Two equal halves form a skirt that hangs from a lift table and slides over a fixed column. Datum: lift axis at the table's underside, z up, this half toward −y, mm.

- It hangs on a rim's lip with outer faces at ±88. M2.5 threads at z 4: x ±88, y −10; and y −88, x ±50. The rim overhangs it from z 9.6, out to 90.5.
- The halves meet at y 0. Strips behind the joints have M2.5 threads at x ±88, y −10, z −64 and −132.
- The column's faces are at ±83.5 and end at ±55.5, where its corners are cut inward.
- Fully raised, the column's side covers end at z −127 and must stay overlapped.
- Fully lowered, nothing may reach below z −139, to spare fingers.
- Handling loads only; 400 a year.

A skirt in one piece would need a welded or hidden seam. Two halves of 2 mm 5052 need only a laser, eight countersinks and two bends each, and both come from the same blank.

The half is a U, 180 mm wide outside, so it lies directly on the lip. Its corners are bent to 19 mm outside radius. It ends 0.3 mm short of the middle, which leaves a joint of 0.6 mm.

The two travel limits fix the lower edge between z −127 and −139. I put it at −137: that overlaps the column by 10 mm when raised and spares 2 mm more than fingers need when lowered. The upper edge stops at z 9, 0.6 mm under the rim, so the height is 146 mm.

Eight countersunk M2.5 screws hold this half. Four in the lip carry it and two beside each joint keep the edges level with the other half.

CAD program (build123d, mm):

```python
"""Shroud half, drawn up from its lower edge: z 0 here is z -137 in the brief.

The heights in the constants count from 245 below the table's underside.
"""

from build123d import *

CLEAR = {2.5: 2.9, 3: 3.4, 4: 4.8, 5: 5.8, 6: 6.6}  # ISO 273; only the hole for M2.5 is used here
SUNK_D = 2.5
SUNK_HEAD = 5.6
SHEET = 2
SEAM = 0.6
SHROUD_W, SHROUD_R, SHROUD_FOOT, SHROUD_TOP = 180, 19, 108, 254
SHROUD_SCREW_X, SEAM_SCREW_Y, SHROUD_SCREW_Z, STRIP_SCREW_Z = 50, 10, 249, (113, 181)
FRONT = (0, -1, 0)


def facing(way, x, y, z):
    """The place of a hole or screw on a face that looks this way."""
    return Plane((x, y, z), z_dir=way).location


def drilled(places, d, depth, mouth=0):
    """Plain holes or through threads, countersunk at 90 degrees to the diameter of the mouth."""
    down = (Align.CENTER, Align.CENTER, Align.MAX)
    with Locations(*places):
        Cylinder(d / 2, depth, align=down, mode=Mode.SUBTRACT)
        if mouth:
            Cone(d / 2, mouth / 2, (mouth - d) / 2, align=down, mode=Mode.SUBTRACT)


def countersunk(places, depth):
    drilled(places, CLEAR[SUNK_D], depth, SUNK_HEAD)


def shroud_screws(heights, along_front=()):
    """Screws of the front half of the shroud: beside both seams, and along its front."""
    return ([facing((k, 0, 0), k * SHROUD_W / 2, -SEAM_SCREW_Y, z - SHROUD_FOOT) for k in (-1, 1) for z in heights]
            + [facing(FRONT, k * SHROUD_SCREW_X, -SHROUD_W / 2, z - SHROUD_FOOT) for k in (-1, 1) for z in along_front])


with BuildPart() as shroud:
    with BuildSketch():
        RectangleRounded(SHROUD_W, SHROUD_W, SHROUD_R)
        offset(amount=-SHEET, mode=Mode.SUBTRACT)
        with Locations((0, -SEAM / 2)):
            Rectangle(2 * SHROUD_W, SHROUD_W, align=(Align.CENTER, Align.MIN), mode=Mode.SUBTRACT)
    extrude(amount=SHROUD_TOP - SHROUD_FOOT)
    countersunk(shroud_screws([*STRIP_SCREW_Z, SHROUD_SCREW_Z], [SHROUD_SCREW_Z]), SHEET)

result = shroud.part
```
